Two lifting eyes raise the lid of an outdoor circuit breaker, with all the working parts hanging from it. Each eye screws into a boss set in the lid.

- The eye bolt has an M10 thread 15 mm long, under a Ø20 collar that must seat fully.
- The lid is 3 mm stainless sheet, doubled from below by a 4 mm pad of Ø70. Both are holed to suit the boss, which joins them.
- The eyes stand 207 mm either side of the lid's middle, square to a roof that slopes by 10°.
- The whole breaker weighs about 151 kg. Assume that one eye may carry all of it for a moment: 151 × 9.81 = 1,481 N.
- The eyes may be taken out in service, and rain must not enter the lid through the open thread.
- 1,200 a year.

Rain is what decides this boss: with the eye removed, a through thread would be a hole in the roof. So it is tapped blind.

The bolt needs 15 mm of thread, and 18 are cut. The drill goes on to 24 mm at its point, which leaves about 6 mm of solid floor in a length of 30. That length also carries the boss through the sheet and the pad, so it can be welded to both and the pad shares the load.

The diameter is 22 mm. Inside its 0.5 mm chamfer there is a flat face of Ø21, on which the eye's Ø20 collar seats all round. Beside the thread, the section is π/4 × (22² − 10²) = 302 mm², so 1,481 N gives only 4.9 MPa.

It is turned from 304 bar, which welds to the stainless lid and needs no coating that the weld would burn off.

The part in FreeCAD (millimetres):

```python
"""Eye boss. Blind, so that the lid stays tight."""

from math import radians, tan

import FreeCAD as App
import Part
from FreeCAD import Vector

PITCH = {3: 0.5, 4: 0.7, 5: 0.8, 6: 1, 8: 1.25, 10: 1.5, 12: 1.75, 20: 2.5}
TAP_DRILL = {3: 2.5, 4: 3.3, 5: 4.2, 6: 5, 8: 6.8, 10: 8.5, 12: 10.2}
DRILL_POINT = 140
EYE_BOSS_D = 22
EYE_BOSS_H = 30
EYE_THREAD = 18


def stepped(d, start, end, edge=0.5):
    """A turned piece of diameter d from z = start to end; both ends are chamfered by edge."""
    piece = Part.makeCylinder(d / 2, end - start, Vector(0, 0, start))
    rims = [e for e in piece.Edges if isinstance(e.Curve, Part.Circle)]
    return piece.makeChamfer(edge, rims)


def drilled_depth(m, thread_depth):
    return thread_depth + 3 * PITCH[m]


def blind_thread(m, depth):
    """A tapped hole, from its mouth at z = 0 down to the drill's point."""
    core, deep = TAP_DRILL[m] / 2, drilled_depth(m, depth)
    tip = core / tan(radians(DRILL_POINT / 2))
    thread = Part.makeCylinder(m / 2, depth, Vector(0, 0, -depth))
    drill = Part.makeCylinder(core, deep - depth, Vector(0, 0, -deep))
    point = Part.makeCone(0, core, tip, Vector(0, 0, -deep - tip))
    return thread.multiFuse([drill, point]).removeSplitter()


boss = stepped(EYE_BOSS_D, -EYE_BOSS_H, 0)
boss = boss.cut(blind_thread(10, EYE_THREAD)).removeSplitter()

result = boss
Part.show(result)
```
